This part turns the straight push of two opposed pistons into a quarter turn of a 16 mm shaft, inside a 54 mm bore that crosses the shaft at right angles. Measured from the shaft's axis, two 8 mm rollers travel on straight paths 15 mm to either side, up to 0.2 mm nearer under side load, and swing from 53° before the nearest point to 41° after it; they must be able to enter from the bore's ends. The piston arms leave 14 mm of height for it, a bearing shoe above and one below each need centring in a recess 19.6 mm across and 1.5 mm deep, and the shaft has a 6 mm cross hole at mid-height. Each roller presses with up to 3.2 kN, 160 N m in all, reversing at every stroke; 6,000 are needed a year.

The rollers come in from the ends, so the slots must be open, and the part becomes a double fork. At 53° a roller is 15 / cos 53° = 24.9 mm out. The tips therefore reach 26.4 mm and are rounded to a sphere, which clears the bore by 0.6 mm.

Each slot is 8.1 mm wide. Its round end is centred at 14.5 mm, so a roller clears it by 0.55 mm at mid-stroke, more than the arms' side play. That leaves 2.4 mm of metal to the shaft's bore. A 19 mm collar on each face thickens this web, ties the forks together and centres the shoes.

Thickness is 13 mm. The hub is 32 mm wide, which leaves 8 mm of metal for a cross pin on each side of the shaft.

An 8 mm roller at 3.2 kN makes about 1,490 MPa on the flank, so I use 42CrMo4, hardened. Investment casting gives the outline; bore and slots are milled, and the bore and flanks ground after hardening.

CAD program (CadQuery, mm):

```python
"""Yoke. Hardened double fork with two open slots. It is pinned to the shaft, and so keeps air from blowing that out."""

import cadquery as cq

BORE_D = 54
UPPER_D = 16
OFFSET = 15  # from the shaft's axis to the path of a piston pin
YOKE_T, YOKE_R = 13, BORE_D / 2 - 0.6  # the forks' tips lie on a sphere
YOKE_W, YOKE_FLAT, YOKE_TIP_W = 32, 12, 15
YOKE_BORE, YOKE_LEAD = UPPER_D + 0.03, 0.5
COLLAR_D, COLLAR_H = 19, 1.5  # on both faces: they tie the forks together, and pilot the shoes
YOKE_SLOT = 8.1
YOKE_ROOT = OFFSET - 0.5  # centre of the slot's round end, which the roller clears when side load presses its arm on to the shoes
CROSS_D = 6
CROSS_MOUTH = 6.8


def cross_hole(half, countersink):
    """The spring pins' hole along X, countersunk at both mouths, which lie so far from the shaft's axis."""
    r, mouth = CROSS_D / 2, countersink / 2
    return (
        cq.Workplane("XY")
        .polyline([(-half, 0), (-half, mouth), (mouth - r - half, r), (half - mouth + r, r), (half, mouth), (half, 0)])
        .close()
        .revolve(360, (0, 0, 0), (1, 0, 0))
    )


def yoke_blank():
    """A wide, flat-sided hub that tapers to the tips of two forks along Y."""
    corners = [(YOKE_TIP_W / 2, -YOKE_R), (YOKE_W / 2, -YOKE_FLAT / 2), (YOKE_W / 2, YOKE_FLAT / 2), (YOKE_TIP_W / 2, YOKE_R)]
    return (
        cq.Workplane("XY")
        .polyline(corners + [(-x, -y) for x, y in corners])
        .close()
        .extrude(YOKE_T / 2, both=True)
        .edges("|Z and (>X or <X)")
        .fillet(2)
    )


def yoke_slots(width):
    return (
        cq.Workplane("XY")
        .pushPoints([(0, -YOKE_R), (0, YOKE_R)])
        .slot2D(2 * (YOKE_R - YOKE_ROOT) + width, width, 90)
        .extrude(YOKE_T, both=True)
    )


yoke = (
    yoke_blank()
    .intersect(cq.Workplane("XY").sphere(YOKE_R))
    .cut(yoke_slots(YOKE_SLOT))
    .union(cq.Workplane("XY").cylinder(YOKE_T + 2 * COLLAR_H, COLLAR_D / 2))
    .cut(cq.Workplane("XY").cylinder(2 * YOKE_T, YOKE_BORE / 2))
    .faces("<Z")
    .edges(cq.selectors.RadiusNthSelector(0))
    .chamfer(YOKE_LEAD)
    .cut(cross_hole(YOKE_W / 2, CROSS_MOUTH))
)

result = yoke
```
